A steered drive unit hangs under a screwed-on plate in a truck's chassis. This part joins that plate to the chassis on one side and closes the steering gears in.

Datum: the steering axis and the plate's underside.
- The chassis plate to join stands 177.5 mm to the side. On one side of the truck it has a window behind this part, from 21 mm above the datum to 189 mm below it: lengthwise from −150 to −10 mm at the front drive, and from −10 to +130 mm at the rear one. Lengthwise there is room from −195 to +213 mm.
- The 25 mm drive plate ends 3 mm short of the chassis plate. It takes M10 screws, in 11 mm holes, 161 mm to the side, at −165, −49, +67 and +183 mm.
- The ring gear's tips reach a radius of 141 mm. The pinion's end screw reaches 71.5 mm down.
- A sheet guard closes the gears off below and ends 9 mm short of the chassis plate. It hangs on M6 screws 156.5 mm to the side, at −141 and +159 mm.
- The wheel pushes the plate up: about 10 kN on this side, traction included.
- Indoors, with oil and dust. 48 a year.

The wheel pushes the drive plate off this part, so the screws pull and need deep threads in solid steel. I take a 30 x 75 mm flat bar of S355, sawn to 404 mm, which leaves about 2 mm free at each end. It is drilled and tapped in a jig. Then it is welded to the chassis plate with a drive plate screwed on, so that the threads meet the plate's 11 mm holes.

The weld runs along the lower edge only: a bead of more than 3 mm along the upper edge would hold the drive plate off its seat. A fillet with a 7 mm leg, 5 mm at the throat, fits beside the guard. Where the chassis plate has its window, 264 mm of weld are left, and 10 kN load them with about 8 N/mm². The screws pull 16.5 mm beside the weld. The weld and the drive plate, 75 mm apart, hold these 165 N m with 2.2 kN each.

The 30 mm width leaves 6.5 mm between its inner face and the ring gear's tips. It also leaves at least 8.5 mm of steel beside each M10 thread. The four threads are 24 mm deep and share 10 kN, or 2.5 kN each.

The 75 mm height puts the lower edge 3.5 mm below the pinion's end screw, so the guard can be a flat sheet. Its two M6 threads come in from below, 13 mm deep. The bar stays a plain rectangle, with no cut but the two ends.

The model, in build123d:

```python
"""Gear wall. It carries the drive plate and shuts the steering gears in at the side. It lies along z, with the drive toward -x and the drive plate on +y.

The origin is the bar's middle: 162.5 to the side of the steering axis, at +9 lengthwise, and 37.5 below the plate's underside.
"""

import math
from build123d import *

Y = Vector(0, 1, 0)
PITCH = {3: 0.5, 4: 0.7, 5: 0.8, 6: 1, 8: 1.25, 10: 1.5, 12: 1.75, 16: 2, 20: 2.5}  # ISO 261
HALF = 1260
SIDE, WALL = 20, 25
BULK_Y = 600
SPINE_X = 400
END_BALLAST = (340, 200)
DRIVE_X = (SIDE + SPINE_X - WALL) / 2
DRIVE_Y = 820
PLATE_SCREW_X = 161
PLATE_SCREWS = (-174, -58, 58, 174)
GEAR_WALL = (30, 75)
GEAR_GUARD_SCREWS = (-150, 150)
GEAR_WALL_X = DRIVE_X - SIDE - GEAR_WALL[0] / 2
GEAR_GUARD_X = GEAR_WALL_X - 6  # of its screws


def toward(point, normal, x_dir=None):
    """A place whose z points along the normal."""
    return Plane(origin=point, z_dir=normal, x_dir=x_dir).location


def rounded(corners):
    """The face inside corners (x, y) or (x, y, radius)."""
    points, legs = [Vector(c[0], c[1]) for c in corners], []
    for k, corner in enumerate(corners):
        here = points[k]
        if len(corner) < 3:
            legs.append([here])
            continue
        back, on = (points[k - 1] - here).normalized(), (points[(k + 1) % len(points)] - here).normalized()
        half = math.acos(back.dot(on)) / 2
        cut = corner[2] / math.tan(half)
        legs.append([here + back * cut, here + (back + on).normalized() * (corner[2] / math.sin(half) - corner[2]), here + on * cut])
    edges = []
    for leg, following in zip(legs, legs[1:] + legs[:1]):
        if len(leg) == 3:
            edges.append(Edge.make_three_point_arc(*leg))
        if (following[0] - leg[-1]).length > 1e-6:
            edges.append(Edge.make_line(leg[-1], following[0]))
    face = Face(Wire(edges))
    return face if face.normal_at().Z > 0 else -face


def block(x0, x1, y0, y1, z0, z1, mode=Mode.ADD):
    with Locations(((x0 + x1) / 2, (y0 + y1) / 2, (z0 + z1) / 2)):
        Box(abs(x1 - x0), abs(y1 - y0), abs(z1 - z0), mode=mode)


def tapped(d, depth, way, *mouths):
    """Blind threads, drilled two pitches deeper to a point of 118 degrees."""
    core, deep = (d - PITCH[d]) / 2, depth + 2 * PITCH[d]
    section = rounded([(0, 0), (d / 2, 0), (d / 2, depth), (core, depth), (core, deep), (0, deep + core / math.tan(math.radians(59)))])
    with Locations(*[toward(mouth, way) for mouth in mouths]):
        add(Solid.revolve(Plane.XZ * section, 360, Axis.Z), mode=Mode.SUBTRACT)


BAY_Y = (BULK_Y + WALL, HALF - WALL)
GEAR_ROOM = (BAY_Y[0] + 2 - DRIVE_Y, BAY_Y[1] - END_BALLAST[1] - 4 - DRIVE_Y)  # the room lengthwise, less 2 at each end

half, top = (GEAR_ROOM[1] - GEAR_ROOM[0]) / 2, GEAR_WALL[1] / 2
with BuildPart() as bar:
    block(-GEAR_WALL[0] / 2, GEAR_WALL[0] / 2, -top, top, -half, half)
    tapped(10, 24, -Y, *[(PLATE_SCREW_X - GEAR_WALL_X, top, z) for z in PLATE_SCREWS])
    tapped(6, 13, Y, *[(GEAR_GUARD_X - GEAR_WALL_X, -top, z) for z in GEAR_GUARD_SCREWS])

result = bar.part
```
